A check valve in an oil motor's return line opens for the outgoing oil and shuts when oil comes back. This is its moving part. Datum: the valve seat, z = 0, positive with the flow.

- Seat: the sharp edge of a 12 mm hole.
- Guide bore: 18 mm, starting at the seat.
- Stop: a flat ring at z = 18, 13.5 mm inside and 19.9 mm outside, with an 11 mm hole on through it.
- Travel: 3 mm.
- Spring: 13 mm outside, 0.9 mm wire, 13 mm free; 10 mm long when shut, its far end at z = 19.5.
- Opening pressure about 0.3 bar; flow 50 L/min; back pressure 10 bar in normal running, and 152 bar when the supply is fed into the return line by mistake.
- Clean hydraulic oil. Annual quantity 4,000.

The oil has to get from the outside of the nose to the hole in the stop. I make the poppet a hollow cup: oil passes the nose, runs round a 14 mm waist, enters four 5.5 mm holes and leaves through an 11 mm bore. Holes and bore are each about 95 mm² and the gap round the waist is 100 mm², so none of them chokes the others. The opening at the seat, about 77 mm² at full lift, is the tightest place.

A 45° nose shuts on the seat's edge and centres itself. Behind the waist, a 7 mm long guide runs with 0.08 mm of play. The rear bore widens to 13.5 mm to hold the spring, and the rim round it meets the stop.

Back pressure pushes the shut poppet with 113 N at the usual 10 bar, but with 1.7 kN when the supply comes in backwards (152 bar on the seat's 113 mm²). That bends the 3 mm thick nose with about 75 MPa. Free-cutting steel yields at over 200 MPa, so a part turned from bar is strong enough. Oil protects it without plating.

The part in CadQuery (millimetres):

```python
"""Poppet. z = 0 is the front of its nose, 1 mm before the seat's edge when the valve is shut."""

import cadquery as cq

OIL_D = 12
VALVE_D = 18
POPPET_L = 16
POPPET_BORE = 11
POPPET_HOLE_D = 5.5
POPPET_HOLE_Z = 6
SPRING_D = 13
SPRING_Z = 10.5


def turned(*corners):
    """A round body from its half section in (radius, z)."""
    return cq.Workplane("XZ").polyline(corners).close().revolve(360, (0, 0, 0), (0, 1, 0))


POPPET = ([(OIL_D / 2 - 1, 0), (OIL_D / 2 + 1, 2), (OIL_D / 2 + 1, 9), (VALVE_D / 2 - 0.04, 9), (VALVE_D / 2 - 0.04, POPPET_L)],
          [(0, 0), (0, 3), (POPPET_BORE / 2, 3), (POPPET_BORE / 2, SPRING_Z), (SPRING_D / 2 + 0.25, SPRING_Z), (SPRING_D / 2 + 0.25, POPPET_L)])


def sleeve(outside, bore):
    return turned(*outside, *bore[::-1])


result = sleeve(*POPPET)
for plane in ("XZ", "YZ"):
    hole = (
        cq.Workplane(plane, origin=(0, 0, POPPET_HOLE_Z))
        .circle(POPPET_HOLE_D / 2)
        .extrude(VALVE_D / 2, both=True)
    )
    result = result.cut(hole)
```
